A sloping sheet hood covers a gap low on the side of a laser cutter's loading station. People will step on it, so it needs a support beneath.

Measure outward from the frame tube's outer side and up from the floor:

- The frame tube is 100 x 100 mm, from 72 to 172 mm high, and ends in an open, square-cut face under the middle of the hood.
- The hood's underside falls from 280 mm high at 2 mm out to 190 mm at 187 mm out. It is 2 mm sheet, 235 mm long.
- The skirt beside the tube is open up to 260 mm high.
- Load: 1.5 kN from a foot, as far as 142 mm out.
- Floor dirt and washing water.
- 200 are needed a year.

The tube's end face is the nearest firm place, and it lies in the plane where the support must stand. So a single flat plate, laser-cut from 8 mm S235, is welded over that end. It closes the tube against dirt and reaches out under the hood. Paint follows.

Its upper edge meets the hood's slope from 62 to 142 mm out, where a foot lands. The lower edge rises outward, as the bending moment falls toward the tip, which is 15 mm deep.

Beside the tube the plate is 79 mm deep. The foot at the tip makes 1500 x 142 = 213,000 N mm there. On 8 x 79²/6 = 8300 mm³ that is 26 MPa. The thickness serves a foot that lands to one side, which this plate resists least.

CAD program (build123d, mm):

```python
"""Hood rib. x counts outward from the machine's middle: the frame tube's outer side is at x = 968. The tube runs along y and ends at y = -130; z counts up from the floor."""

from build123d import *

SHEET = 2  # skirts and covers; the inner bend radius is one thickness
STATION_X = 970
STATION_Z = (72, 600)
STATION_TUBE = 100
STATION_OUT = STATION_X - SHEET
STATION_SILL_END = -130
HOOD_TOP = 280
HOOD_TIP = (1155, 190)


def size(span):
    return abs(span[1] - span[0])


def outline(points):
    """A closed sketch through the points; a third number rounds that corner."""
    with BuildSketch(mode=Mode.PRIVATE) as sketch:
        with BuildLine():
            Polyline([p[:2] for p in points], close=True)
        make_face()
        for u, v, radius in [p for p in points if len(p) > 2]:
            fillet(sketch.vertices().sort_by_distance((u, v, 0))[0], radius)
    return sketch.sketch


def prism(axis, span, sketch, mode=Mode.ADD):
    """Extrudes a sketch over a span of the axis. It is drawn in (y, z), (x, z) or (x, y)."""
    plane = {"X": Plane.YZ.offset(min(span)), "Y": Plane.XZ.offset(-max(span)), "Z": Plane.XY.offset(min(span))}[axis]
    extrude(plane * sketch, amount=size(span), dir=plane.z_dir, mode=mode)


with BuildPart() as p:
    # carries a foot that is set on the hood
    fall = (HOOD_TOP - HOOD_TIP[1]) / (HOOD_TIP[0] - STATION_X)
    near, far = [(STATION_X + out, HOOD_TOP - fall * out) for out in (60, 140)]
    root, low = STATION_OUT - STATION_TUBE, STATION_Z[0]
    prism("Y", (STATION_SILL_END, STATION_SILL_END + 8), outline([(root, low), (STATION_OUT, low), (STATION_OUT, low + 70), (far[0], far[1] - 15), far, near, (root, low + STATION_TUBE)]))

result = p.part
```
